An emergency stop has to face sideways at two opposite corners of a rail cart, where the side is recessed. Something must carry the button across that recess.

- Recess: 50 mm deep from the side cover's plane to the back of a steel channel, and 164 mm high from the deck's underside to a steel ledge.
- Button: standard 22 mm panel type for walls up to 8 mm, centred 71 mm below the deck's underside and 40 mm in from the channel's end. It reaches 42 mm behind the panel's front, and its plug and lead go straight on through a 25 mm hole in the channel.
- Its nut, 28 mm across flats, is fitted from the cart's end.
- The button must not stand back from the side cover's plane.
- It gets hit hard, with a fist or a boot. 200 a year.

A length of 75 × 50 × 6 angle already has the right shape. The 50 mm leg spans the recess to the channel, and the 75 mm leg lies in the side cover's plane as the button's panel. Six millimetres is within the button's 8 mm limit and stiff enough for a boot.

I've drawn it 162 mm long. It stands on the ledge, and a weld to the deck bridges the 2 mm gap at its upper end, so that a blow can't fold it over. Deck and ledge are already welded in place when the angle goes in: at the recess's full height of 164 mm it would have no play and could jam. The hole is 93 mm above the ledge, and so 69 mm below the angle's upper end. The short leg goes on the side away from the cart's end. The other side stays open, and the nut and a spanner come in there.

The 22.5 mm hole is 35 mm from the angle's heel, which leaves 29 mm to the inside of the short leg; the nut needs about 16. Behind the panel's front there are 50 mm to the channel for the button's 42. S235 welds to the parts around it.

The model, in OpenSCAD:

```openscad
// Corner post. An angle along x, which runs down from just below the deck's
// underside, x = 0, to the side cover's ledge. The panel's front is z = 0; the
// open side, at +y, faces the cart's end, for the button's nut.

$fn = 96;
eps = 0.01;

T_19 = 19.05;
DECK_W = 2100;
DECK_TOP = 540;
DECK_T = T_19;
UNDER = DECK_TOP - DECK_T;
EDGE_X = 2015;
EDGE_Y = 1000;
SKIRT_Y = DECK_W / 2;
LEDGE_Z = 357;
BUTTON_Z = 450;
PANEL_HOLE = 22.5;
POST_W = 75;
POST_T = 6;
POST_STOP_X = 1975;
POST_PLAY = 2;  // under the deck, to let the post in; the weld bridges it
POST_DEEP = SKIRT_Y - EDGE_Y;
POST_L = UNDER - LEDGE_Z - POST_PLAY;
POST_BUTTON = [UNDER - BUTTON_Z, POST_W - EDGE_X + POST_STOP_X, 0];

module post() {
    difference() {
        translate([POST_PLAY, 0, 0]) {
            cube([POST_L, POST_W, POST_T]);
            cube([POST_L, POST_T, POST_DEEP]);
        }
        translate(POST_BUTTON - [0, 0, eps])
            cylinder(h = POST_T + 2 * eps, d = PANEL_HOLE);
    }
}

post();
```
